- A wheel that runs inside a rubber track of a slope mower, carries the machine and keeps the track in line. The same wheel also turns the track at its front end.
- The axis lies 80 mm from the track's inner face.
- The track has two rows of guide horns, 30 mm high and 68 mm over their outsides at that face. The wheel must run outside them.
- It turns on two sealed ball bearings, 47 mm outside and 14 wide, on a fixed axle with a 25 mm middle.
- It stands between cheeks 130 mm apart.
- Worst radial load: 4.8 kN at the front end, when the drive pulls in reverse.
- Mud, stones and wet grass.
- 4,000 a year.

The horns decide the shape: a spool whose two flanges straddle them. At 4,000 a year a pattern pays, so it is sand-cast in ductile iron, which stands knocks from stones. A ring core forms the waist and a centre core the bore.

The flanges are 160 mm in diameter and 18 wide. They stand 84 mm apart at the rim, about 8 mm clear of the horns on each side. The gap narrows to 78 at the waist, so the flanks lead the horns in. The waist is 52 mm, which leaves 24 mm beyond the horns' tips for mud.

The spool is 120 mm wide, 5 mm short of each cheek. Its ends are hollowed between rim and boss to save iron. Each boss has a turned seat of 46.98 mm, a tight fit because the outer ring turns. The seat is 14 deep and ends on a shoulder at the 40 mm bore. Only rims, faces and seats are machined.

The model, in CadQuery:

```python
"""Roller. Bottom roller and idler: a spool whose flanges straddle the track's horns."""

import cadquery as cq

ROLLER_R, ROLLER_W, ROLLER_RIM, ROLLER_RIM_T = 80, 120, 18, 7
ROLLER_WAIST, ROLLER_BOSS, ROLLER_BORE, ROLLER_WEB = 52, 64, 40, 5
WHEEL_BEARING = (20, 47, 14)  # 6204

WHEEL_SEAT = WHEEL_BEARING[1] - 0.02

end, floor = ROLLER_W / 2, ROLLER_W / 2 - WHEEL_BEARING[2]
inner, rim = ROLLER_W / 2 - ROLLER_RIM, ROLLER_R - ROLLER_RIM_T
web = inner + ROLLER_WEB

# One half of the spool, from its middle outward, as (radius, z)
half = [
    (ROLLER_WAIST / 2, inner - 3),
    (ROLLER_R, inner),
    (ROLLER_R, end - 3),
    (ROLLER_R - 3, end),
    (rim, end),
    (rim - 2, web),
    (ROLLER_BOSS / 2 + 1, web),
    (ROLLER_BOSS / 2, end),
    (WHEEL_SEAT / 2 + 1, end),
    (WHEEL_SEAT / 2, end - 1),
    (WHEEL_SEAT / 2, floor),
    (ROLLER_BORE / 2, floor),
]
points = half + [(r, -z) for r, z in half[::-1]]

web_corners = cq.selectors.BoxSelector(
    (ROLLER_BOSS / 2 + 0.5, -web - 1, -1), (rim - 1, web + 1, 1)
)
waist_corners = cq.selectors.BoxSelector(
    (ROLLER_WAIST / 2 - 1, -inner, -1), (ROLLER_WAIST / 2 + 1, inner, 1)
)

profile = (
    cq.Sketch()
    .polygon(points + points[:1])
    .vertices(web_corners)
    .fillet(3)
    .reset()
    .vertices(waist_corners)
    .fillet(6)
    .reset()
)

result = cq.Workplane("XZ").placeSketch(profile).revolve(360, (0, 0, 0), (0, 1, 0))
```
